At the top of a sprayer's mast, a round PP hub turns rising mist out into four side nozzles, and this part closes the hub for good. The hub is 78 mm across outside, with a wall of 2.5 mm at its open upper rim; the nozzle openings begin more than 5 mm below that rim. The mist is disinfectant at about 100 Pa above the room's pressure, the cap is in plain view at 1.1 m height, and 1,000 are needed a year.

With 100 Pa on a 73 mm opening, the mist lifts the cap with only 0.4 N. Tightness and looks decide the design, not strength.

It is moulded in PP like the hub, so the two can be welded ultrasonically and no glue meets the disinfectant.

The disc is 78 mm across, flush with the hub, and 2 mm thick. Its upper edge is rounded 1.2 mm. A ring under it dips 2.5 mm into the hub and centres the cap for welding. The ring is 72.7 mm across at its root and 72.4 at its tip, so it drops into the 73 mm bore without force, and it ends above the nozzle openings.

A flat underside on the hub's flat rim can't be relied on to weld tight, since nothing gathers the ultrasonic energy into a line. The underside therefore has a pointed ridge all round, 0.6 mm high and 0.7 mm wide at its root, on a circle 75.5 mm across, the middle of the rim. Its point of about 60° suits PP, and it melts into the weld as the disc comes down on the rim.

The ring is kept thin, because the cap is in plain view. At its root it measures 1 mm, half of the disc's 2 mm, which is about the rule; at 1.85 mm, 93% of the disc, a sink mark would show on top. It thins to 0.75 mm at its tip, so that it draws out of the mould.

The part in build123d (millimetres):

```python
"""Hub cap."""

from build123d import *

THIN = 2.5
HUB_D = 78


def outline(points, plane=Plane.XY):
    """A polygon; a third number rounds that corner."""
    with BuildSketch(plane) as sketch:
        Polygon(*(p[:2] for p in points), align=None)
        for u, v, r in (p for p in points if len(p) > 2):
            fillet(sketch.vertices().sort_by_distance((u, v))[0], r)
    return sketch.sketch


def turned(points, mode=Mode.ADD):
    """Revolves a profile of (radius, z) about z."""
    revolve(outline(points, Plane.XZ), Axis.Z, mode=mode)


HUB_CAP = 2
RIDGE_W, RIDGE_H = 0.7, 0.6  # starts the ultrasonic weld, and melts into it

r = HUB_D / 2
rim = r - THIN / 2  # middle of the hub's rim
with BuildPart() as cap:
    turned([(0, 0), (r - THIN - 1.15, 0), (r - THIN - 1.05, -2.5), (r - THIN - 0.3, -2.5), (r - THIN - 0.15, 0),
            (rim - RIDGE_W / 2, 0), (rim, -RIDGE_H), (rim + RIDGE_W / 2, 0), (r, 0), (r, HUB_CAP, 1.2), (0, HUB_CAP)])

result = cap.part
```
